- Underside of a small mains centrifuge; closes the housing and carries the power supply. 10,000 a year.
- Datum: rotor axis; front is −y; heights from the underside; all mm.
- Housing rebate 2.4 deep: radii every 30° from front 100.8, 95.3, 83.3, 76.3, then 74.8; rear block 79.6 wide; all cut at y 69.8; side pad to x 77.2, y −17.75 to 4.35.
- Housing posts: 2.3 pilot holes, ends 41 up at (±18, −41), (±33, 30).
- Supply: 10.4 up, holes at x −61.5 and −28.5, y −45.5 and 17.5.
- Motor: end 20.8 up, in a rubber sleeve 33 to 33.3 across, shaken by 8 N. Stop it within 1.5 sideways, 3 down. Needs air, a lead forward, no mains wires nearby.
- Mount: 48 bore, 50.3 to 57.8 up, must not fold inward.
- Rubber foot ring: 9 wide, half-axes 67.5 × 77.5, centre y −15.5. Stands on separate nubs 4 high; air and drips pass between them.
- Drips land within x ±4, y −35 to −32.

Mains parts sit on this floor, so it is flame-retardant ABS. Everything on it draws straight up or down, with at least 0.6° of draft on well and columns, so a two-plate mould without slides makes it.

The 2.4 mm plate has 0.25 mm of play round the rebate. Four columns are hollow from below and closed by 2 mm at the top. A 9.5 mm screw then leaves 7.5 mm for the housing's post.

A round well keeps mains wires off the motor. Its rim enters the mount's bore by 3.2 mm with 0.3 mm of play all round, so the rubber can't fold inward. Eight ribs inside stop the sleeve after 1.3 to 1.5 mm, and a centre post stops the motor after 2.5 mm. A 6 mm slot lets the motor's lead out at the front.

Ten slots inside the well admit cooling air. Five more in front of the well drain the drips. The foot ring is glued in a recess 0.5 mm deep, which locates it.

The model, in FreeCAD:

```python
"""Base. The model's z = 0 is its underside; the heights among the constants count from the table, SKIRT_Z lower."""

import math
import FreeCAD as App
import Part
from FreeCAD import Vector

WALL, DRAFT = 2.4, 0.6
CORNER_R, ROOT_R = WALL / 2, WALL / 4  # inside corners between walls, and at the roots of ribs and posts
PLAN = [102, 96.5, 84.5, 77.5, 76, 76, 76]  # the skirt's radii, every 30 degrees from front to back
SKIRT_Z = 6
TOWER_W = 82
BACK_Y = 71
ROCKER_AT = (78.4, -6.7, 22)
PAD_W = 24.5
MOUNT_INSIDE_R = 24
SLEEVE_R = 16.7
RIBS = 8
MOTOR_Z = 67.1
MOTOR_L = 37.8
MOTOR_BOSS = 2.5
BASE_TOP, COLUMN_Z = SKIRT_Z + WALL, 47
COLUMNS = [(-18, -41), (18, -41), (-33, 30), (33, 30)]
WELL_Z, WELL_T, WELL_SLOT, SWAY, SAG = 59.5, 1.4, 6, 1.2, 2.5  # the well round the motor, and how far the drive can move in it
SUPPLY_AT = App.Placement(Vector(-45, -14, 16.4), App.Rotation(Vector(0, 0, 1), -90))
SUPPLY_HOLES = (63, 33)
SUPPLY_POSTS = [SUPPLY_AT.multVec(Vector(i * SUPPLY_HOLES[0] / 2, j * SUPPLY_HOLES[1] / 2, 0)) for i in (-1, 1) for j in (-1, 1)]
FOOT_RING = (67.5, 77.5)
FOOT_Y = -15.5
FOOT_W = 9
FOOT_RECESS = 0.5
PILOT_29 = 2.3

Z_AXIS = Vector(0, 0, 1)


def tan(degrees):
    return math.tan(math.radians(degrees))


def egg(inset):
    """The housing's outline at the skirt."""
    radii = PLAN[::-1] + PLAN[1:-1]
    points = [App.Rotation(Z_AXIS, 30 * k).multVec(Vector(0, r - inset, 0)) for k, r in enumerate(radii)]
    curve = Part.BSplineCurve()
    curve.interpolate(Points=points, PeriodicFlag=True)
    return Part.Face(Part.Wire([curve.toShape()]))


def footprint(inset, high):
    """Skirt, hinge tower and switch pad, seen from above."""
    skirt = egg(inset).extrude(Vector(0, 0, high))
    tower = Part.makeBox(TOWER_W - 2 * inset, 90, high, Vector(inset - TOWER_W / 2, 0, 0))
    pad = Part.makeBox(ROCKER_AT[0] - inset, PAD_W - 2 * inset, high, Vector(0, ROCKER_AT[1] - PAD_W / 2 + inset, 0))
    behind = Part.makeBox(TOWER_W, 90, high + 2, Vector(-TOWER_W / 2, BACK_Y - inset, -1))
    return skirt.fuse([tower, pad]).cut(behind).removeSplitter()


def foot_band(width, high):
    def oval(grow):
        rx, ry = [r + grow for r in FOOT_RING]
        ellipse = Part.Ellipse(Vector(0, FOOT_Y + ry, 0), Vector(rx, FOOT_Y, 0), Vector(0, FOOT_Y, 0))
        return Part.Face(Part.Wire([ellipse.toShape()])).extrude(Vector(0, 0, high))

    return oval(width / 2).cut(oval(-width / 2))


def drafted_bar(x_min, x_max, width, high, taper):
    """An upright bar whose four sides lean inward by taper."""
    lean = high * tan(taper)
    bar = Part.makeWedge(x_min, 0, -width / 2, lean - width / 2, x_min + lean,
                         x_max, high, width / 2, width / 2 - lean, x_max - lean)
    return bar.rotated(Vector(0, 0, 0), Vector(1, 0, 0), 90)


def slot(length, width, high):
    r = width / 2
    x = length / 2 - r
    wire = Part.Wire([
        Part.LineSegment(Vector(-x, -r, 0), Vector(x, -r, 0)).toShape(),
        Part.Arc(Vector(x, -r, 0), Vector(x + r, 0, 0), Vector(x, r, 0)).toShape(),
        Part.LineSegment(Vector(x, r, 0), Vector(-x, r, 0)).toShape(),
        Part.Arc(Vector(-x, r, 0), Vector(-x - r, 0, 0), Vector(-x, -r, 0)).toShape(),
    ])
    return Part.Face(wire).extrude(Vector(0, 0, high))


def post_roots(part, radius):
    """The circles where posts of this bottom radius meet the floor."""
    return [e for e in part.Edges
            if type(e.Curve) is Part.Circle
            and abs(e.Curve.Center.z - WALL) < 0.01
            and 0 < radius - e.Curve.Radius < 0.1]


def motor_well():
    """It walls the motor off from the mains, its rim locks the mount in the bowl, and its ribs stop the drive's sway before a tube can touch."""
    high, rim, snub = WELL_Z - SKIRT_Z, MOUNT_INSIDE_R - 0.3, SLEEVE_R + SWAY
    lean = high * tan(DRAFT)

    rib = drafted_bar(snub - 0.3, rim - 0.3, 2.2, high - 1, DRAFT)
    ribs = Part.makeCompound([rib.rotated(Vector(0, 0, 0), Z_AXIS, (k + 0.5) * 360 / RIBS) for k in range(RIBS)])
    ribs = ribs.cut(Part.makeCone(snub - 1, rim - WELL_T, 5, Vector(0, 0, high - 5)))

    ring = Part.makeCone(rim + lean, rim, high)
    ring = ring.cut(Part.makeCone(rim - WELL_T - lean, rim - WELL_T, high))
    ring = ring.fuse(Part.makeCylinder(rim + WALL, WALL)).removeSplitter()
    corners = [e for e in ring.Edges
               if type(e.Curve) is Part.Circle
               and abs(e.Curve.Center.z - WALL) < 0.01
               and e.Curve.Radius < rim + lean]
    ring = ring.makeFillet(CORNER_R, corners)
    ring = ring.rotated(Vector(0, 0, 0), Z_AXIS, 180 / RIBS)  # the seam goes inside a rib

    well = ring.fuse(ribs.Solids).removeSplitter()
    roots = []
    for e in well.Edges:
        middle = e.valueAt((e.FirstParameter + e.LastParameter) / 2)
        if WALL / 2 < middle.z < high - 2:
            point = Part.Vertex(middle)
            if ribs.distToShape(point)[0] < 0.001 and ring.distToShape(point)[0] < 0.001:
                roots.append(e)
    well = well.makeFillet(ROOT_R, roots)

    # the motor's lead leaves toward the board
    lead = drafted_bar(-WELL_SLOT / 2, WELL_SLOT / 2, 8, high, -DRAFT)
    return well.cut(lead.translated(Vector(0, -rim, WALL + 5)))


def make_base():
    base = footprint(WALL / 2 + 0.25, WALL)
    base = base.cut(foot_band(FOOT_W + 0.6, FOOT_RECESS))

    high = COLUMN_Z - SKIRT_Z
    columns = [Vector(x, y, 0) for x, y in COLUMNS]
    base = base.fuse([Part.makeCone(5.6, 4.9, high, p) for p in columns]).removeSplitter()
    base = base.makeFillet(1, post_roots(base, 5.6))
    base = base.cut([Part.makeCone(3.9, 3.2, high - 2, p) for p in columns])
    bore_ends = [e for e in base.Edges if abs(e.CenterOfMass.z - (high - 2)) < 0.01]
    base = base.makeFillet(0.3, bore_ends)  # clear of the screw's head
    base = base.cut([Part.makeCylinder(1.6, high, p) for p in columns])

    posts = [p - Vector(0, 0, SKIRT_Z) for p in SUPPLY_POSTS]
    post_h = SUPPLY_AT.Base.z - BASE_TOP + 1
    base = base.fuse([Part.makeCone(3.1, 2.9, post_h, p - Vector(0, 0, post_h)) for p in posts]).removeSplitter()
    base = base.makeFillet(ROOT_R, post_roots(base, 3.1))
    base = base.cut([Part.makeCylinder(PILOT_29 / 2, 8.6, p - Vector(0, 0, 8.6)) for p in posts])

    # stops the motor when a hand leans on the rotor
    stop = Part.makeCone(2.1, 1.8, MOTOR_Z - MOTOR_L - MOTOR_BOSS - SAG - SKIRT_Z)
    base = base.fuse(stop).removeSplitter()
    base = base.makeFillet(ROOT_R, post_roots(base, 2.1))

    base = base.fuse(motor_well()).removeSplitter()

    # vents under the motor, and drains under the latch's gutter
    vent = slot(11, 2, WALL + CORNER_R)
    drain = slot(24, 2, WALL + CORNER_R).rotated(Vector(0, 0, 0), Z_AXIS, 90)
    openings = [vent.translated(Vector(x, 4 * k, 0)) for x in (-10, 10) for k in range(-2, 3)]
    openings += [drain.translated(Vector(4 * k, COLUMNS[0][1], 0)) for k in range(-2, 3)]
    return base.cut(openings)


result = make_base()
Part.show(result)
```
